Two harness straps run down a wearer's back beside the backpack of a leg suit. A short link across the backpack's front keeps them from wandering outward.

- It lies flat on a sheet plate, 130 mm wide at this height, with a 4.1 mm hole 50 mm to each side of the centre line.
- At each end it holds a plastic slider for 25 mm webbing, whose near slot is 65 mm from the centre line.
- Side pull: at most 75 N, half the suit's weight.
- The wearer's back can rest on it, so it must be soft and thin.
- Sweat, rain, washing by hand.
- One per suit, ten suits a year.

Since a back may rest on it and the sliders take 25 mm webbing, the link is a plain length of that webbing, 1.5 mm thick. A metal strip would hold as well but would press on the spine.

It is cut 202 mm long, so each end reaches 36 mm past the middle of the slider's slot. A strap of 142 mm would reach only 6 mm past it, too short to turn back round the slider's bar, 4 mm wide and 3 mm thick, and be sewn to the strap. With 30 mm more at each end, the tail reaches over 15 mm past the rivet and is sewn down there. The same rivet goes through the tail too, so each tail gets a 4.1 mm hole of its own, made in line with the one beneath once the tail is sewn. The program draws the strap flat, as it is cut, before the tails' holes are made. The sliders are thus sewn in before the strap is riveted to the plate. The rivet has to grip the plate and two layers of webbing, 2.28 + 2 x 1.5 = 5.3 mm: its designer is asked for one 1.5 mm longer than a single layer takes. Two 4.1 mm holes, 100 mm apart, match those of the plate and take rivets. Riveted at two places, the strap can't turn or creep to one side.

The weakest section is at a hole: (25 - 4.1) x 1.5 = 31 mm². A pull of 75 N puts 2.4 MPa on it, which is little for woven webbing.

CAD program (build123d, mm):

```python
"""Cross strap, flat as it is cut. x runs along it from one end, so the centre line is at x = 101; z = 0 lies on the plate.
The holes in its tails are made once these are sewn back."""

from math import copysign, cos, degrees, radians, sin
from build123d import *

CLEAR = {2: 2.2, 2.5: 2.7, 3: 3.4, 4: 4.5, 5: 5.5, 6: 6.6}
SHEET = 2.28
BLOCK_X = (-32, 9)
SPINE_X = -4
PLATE_FACE = SPINE_X + SHEET
BELT_Z, BELT_W, BELT_T, BELT_R, BELT_FLAT, BELT_SIDE, BELT_GAP = 82, 50, 2, 100, 100, 22, 15
BELT_FRONT = BLOCK_X[1] + 2 * BELT_R + BELT_SIDE
BELT_SCREWS = [(y, z) for y in (-11, 11) for z in (BELT_Z - 11, BELT_Z + 11)]
PAD_W = 80
PAD_T = 10
STRAP_W, STRAP_T = 25, 1.5
SHOULDER_TILT = 20
BACK_STRAP_TILT = 11
CROSS_STRAP_Z, CROSS_STRAP_HALF = 214, 101  # long enough to turn back round the sliders' bars
STRAP_SCREWS = [(15, -6.5), (15, 6.5)]
BAR_R, BUCKLE_GAP, CHEST_STRAP_L = 2, 12, 140  # the bands turn back round the bars of their buckles
WRAP_SLOPE = 18
CUFF_R = 75
CUFF_FLAT = 32
BOW_T = 6.35
CUFF_STRAP_W = 38
CUFF_PAD = (54, 6)
WING_RIVET = 55
Y = Vector(0, 1, 0)
Z = Vector(0, 0, 1)
CUT = Mode.SUBTRACT


def outline(*corners):
    """A polygon; a third number rounds that corner."""
    points = [c[:2] for c in corners]
    if sum(a[0] * b[1] - a[1] * b[0] for a, b in zip(points, points[1:] + points[:1])) < 0:
        points.reverse()
    with BuildSketch() as s:
        Polygon(*points, align=None)
        for u, v, r in (c for c in corners if len(c) == 3 and c[2]):
            fillet(s.vertices().sort_by_distance((u, v, 0))[0], r)
    return s.sketch


def panel(u, v, r=0):
    return outline((u[0], v[0], r), (u[1], v[0], r), (u[1], v[1], r), (u[0], v[1], r))


def about(half, middle=0):
    return middle - half, middle + half


def rod(place, d, span, mode=Mode.ADD):
    with Locations(place * Pos(0, 0, sum(span) / 2)):
        Cylinder(d / 2, abs(span[1] - span[0]), mode=mode)


def strip_steps(moves, thickness, place=Location()):
    """Walks a strip along x: ("feed", length), ("bend", angle, inner radius) toward z, ("swerve", angle, radius) toward y.
    Gives each move with the place where it starts and the axis that it turns about, and lastly the end."""
    for kind, size, *radius in moves:
        if kind == "feed":
            yield kind, size, place, None
            place = place * Pos(size, 0, 0)
            continue
        way = 1 if size > 0 else -1
        if kind == "bend":
            centre, axis = Z * (radius[0] + thickness if size > 0 else -radius[0]), Y * -way
        else:
            centre, axis = Y * (way * radius[0]), Z * way
        yield kind, abs(size), place, Axis(centre, axis).located(place)
        place = place * Pos(centre) * Location((0, 0, 0), tuple(axis), abs(size)) * Pos(-centre)
    yield "end", 0, place, None


def strip(moves, width, thickness, place=Location()):
    section = Plane.YZ * panel(about(width / 2), (0, thickness)).face()
    for kind, size, start, axis in strip_steps(moves, thickness, place):
        if kind == "feed":
            extrude(start * section, amount=size, dir=start.x_axis.direction)
        elif axis:
            revolve(start * section, axis, size)


def on_strip(moves, thickness, move, along=0, side=0):
    """The place so far along a move, measured in the strip's middle layer."""
    (kind, _, start, _), step = list(strip_steps(moves, thickness))[move], moves[move]
    if kind == "bend":
        return list(strip_steps([(kind, copysign(degrees(along / (step[2] + thickness / 2)), step[1]), step[2])], thickness, start))[-1][2] * Pos(0, side)
    return start * Pos(along, side)


def make_strip(moves, width, thickness, holes=(), d=4):
    """holes: the number of a move, and the places along and across it."""
    with BuildPart() as p:
        strip(moves, width, thickness)
        for hole in holes:
            rod(on_strip(moves, thickness, *hole), d, (-0.5, thickness + 0.5), CUT)
    return p.part


CROSS_RIVETS = [(y, CROSS_STRAP_Z) for y in about(50)]
BELT_CORNER = ("bend", 90, BELT_R - BELT_T)
BELT_HALF = [("feed", BELT_FLAT / 2 - BELT_GAP), BELT_CORNER, ("feed", BELT_SIDE), BELT_CORNER]
SHOULDER_RISE, SHOULDER_R, CHEST_R, SHOULDER_S = 74, 18, 110, (40, 50)
SHOULDER_RUN = ((BELT_FRONT + STRAP_T - PLATE_FACE - (SHOULDER_R + STRAP_T) * (1 - cos(radians(SHOULDER_RISE))) - (CHEST_R + STRAP_T) * (1 + cos(radians(SHOULDER_RISE))))
                / sin(radians(SHOULDER_RISE)) - 2 * SHOULDER_S[1] * sin(radians(SHOULDER_S[0])))
CUFF_STRAP_R = CUFF_R - BOW_T - STRAP_T
CUFF_ARC = radians(CUFF_STRAP_R + STRAP_T / 2)  # mm of strap for a degree
CUFF_RIVETS = [(move, along, v) for move, along in ((4, (180 - WING_RIVET) * CUFF_ARC), (6, WING_RIVET * CUFF_ARC)) for v in about(10)]
FOLD, CUFF_END, CUFF_TAIL_R = ("bend", -180, BAR_R), ("feed", CUFF_FLAT / 2 - BUCKLE_GAP), CUFF_STRAP_R + STRAP_T + 2 * BAR_R
STRAP_HOLES = [(0, *uv) for uv in STRAP_SCREWS], 4.1
BANDS = {
    "waist belt": ([("feed", 25), FOLD, *BELT_HALF, ("feed", BELT_FLAT), *BELT_HALF[::-1], FOLD, BELT_HALF[0], ("bend", -80, BELT_R + 2 * BAR_R)], BELT_W, BELT_T,
                   [(6, BELT_FLAT / 2 + y, z - BELT_Z) for y, z in BELT_SCREWS], CLEAR[4]),
    "hip pad": ([("feed", 16), ("bend", 90, BELT_R - BELT_T - PAD_T), ("feed", BELT_SIDE), ("bend", 50, BELT_R - BELT_T - PAD_T)], PAD_W, PAD_T),
    "shoulder strap": ([("feed", 26), ("swerve", -SHOULDER_TILT, 40), ("bend", SHOULDER_RISE, SHOULDER_R), ("swerve", -SHOULDER_S[0], SHOULDER_S[1]), ("swerve", *SHOULDER_S),
                        ("feed", SHOULDER_RUN), ("bend", 180 - SHOULDER_RISE, CHEST_R), ("swerve", 1 - SHOULDER_TILT, 100), ("feed", 120), FOLD, ("feed", 25)], STRAP_W, STRAP_T, *STRAP_HOLES),
    "chest strap": ([("feed", CHEST_STRAP_L), FOLD, ("feed", 95)], STRAP_W, STRAP_T),
    "back strap": ([("feed", 232), ("swerve", WRAP_SLOPE - BACK_STRAP_TILT, 100), ("feed", 58), ("swerve", 37, 30), ("feed", 55)], STRAP_W, STRAP_T, *STRAP_HOLES),
    "cross strap": ([("feed", 2 * CROSS_STRAP_HALF)], STRAP_W, STRAP_T, [(0, CROSS_STRAP_HALF + y, 0) for y, _ in CROSS_RIVETS], 4.1),
    "belt tail": ([("feed", 131), ("bend", 180, 2), ("feed", 16)], 44, 2),
    "belt tab": ([("feed", 62)], 44, 3),
    "cuff strap": ([("bend", -95, CUFF_TAIL_R), CUFF_END, FOLD, CUFF_END, ("bend", 180, CUFF_STRAP_R), ("feed", CUFF_FLAT), ("bend", 180, CUFF_STRAP_R),
                    CUFF_END, FOLD, CUFF_END, ("bend", -16, CUFF_TAIL_R)], CUFF_STRAP_W, STRAP_T, CUFF_RIVETS, 4.1),
    "cuff loop": ([("feed", 28), ("bend", 205, 4), ("feed", 16)], 6, STRAP_T),
    "cuff pad": ([("feed", 10), ("bend", 180, CUFF_STRAP_R - CUFF_PAD[1]), ("feed", CUFF_FLAT), ("bend", 180, CUFF_STRAP_R - CUFF_PAD[1]), ("feed", 10)], *CUFF_PAD),
}

result = make_strip(*BANDS['cross strap'])
```
